Under a thin steel shelf, short cross members stop the sheet from sagging between the long rails. Each spans the 272.5 mm between the faces of two parallel rails, 25 mm high, and is welded to both. Its top must be level with the rails' tops, where the sheet lies, and it must not hang below them. The shelf carries 60 kg spread evenly, of which about 100 N falls on each member. The rack stands in a cleanroom and is wiped down often. Twelve go into each rack, which makes 600 a year.

The load is small, so the member can be shallow and leave more room above the goods below. I take flat box tube, 25 wide and 10 high with a 1 mm wall, in 304 like any bare part that is welded and wiped here. Over 272.5 mm, 100 N spread along it gives 3.4 Nm. On a section modulus of 209 mm³, rounded corners allowed for, that is 16 MPa, and it sags about 0.1 mm. Lying flat, it offers the sheet a 21 mm bearing between its rounded corners.

Square saw cuts are all it needs: the length equals the gap, so each end butts against a rail for its weld. With 600 a year, a part with no holes and no second operation is worth having.

The model, in OpenSCAD:

```openscad
// Rib.

$fn = 96;

RACK_W = 620;
TUBE = 25;
TUBE_R = 2;
LIGHT_WALL = 1;                 // the shelves' rails, ribs and uprights
END_L = RACK_W - 2 * TUBE;
RIB_H = 10;
RIB_L = (END_L - TUBE) / 2;

// A rectangle with corner radius r, about its middle.
module rounded_rectangle(size, r) {
    offset(r = r)
        square([size[0] - 2 * r, size[1] - 2 * r], center = true);
}

// Box tube along x, about its middle.
module tube(length, size, wall) {
    rotate([90, 0, 90])
        linear_extrude(height = length, center = true)
            difference() {
                rounded_rectangle(size, TUBE_R);
                rounded_rectangle([for (v = size) v - 2 * wall], TUBE_R - wall);
            }
}

tube(RIB_L, [TUBE, RIB_H], LIGHT_WALL);
```
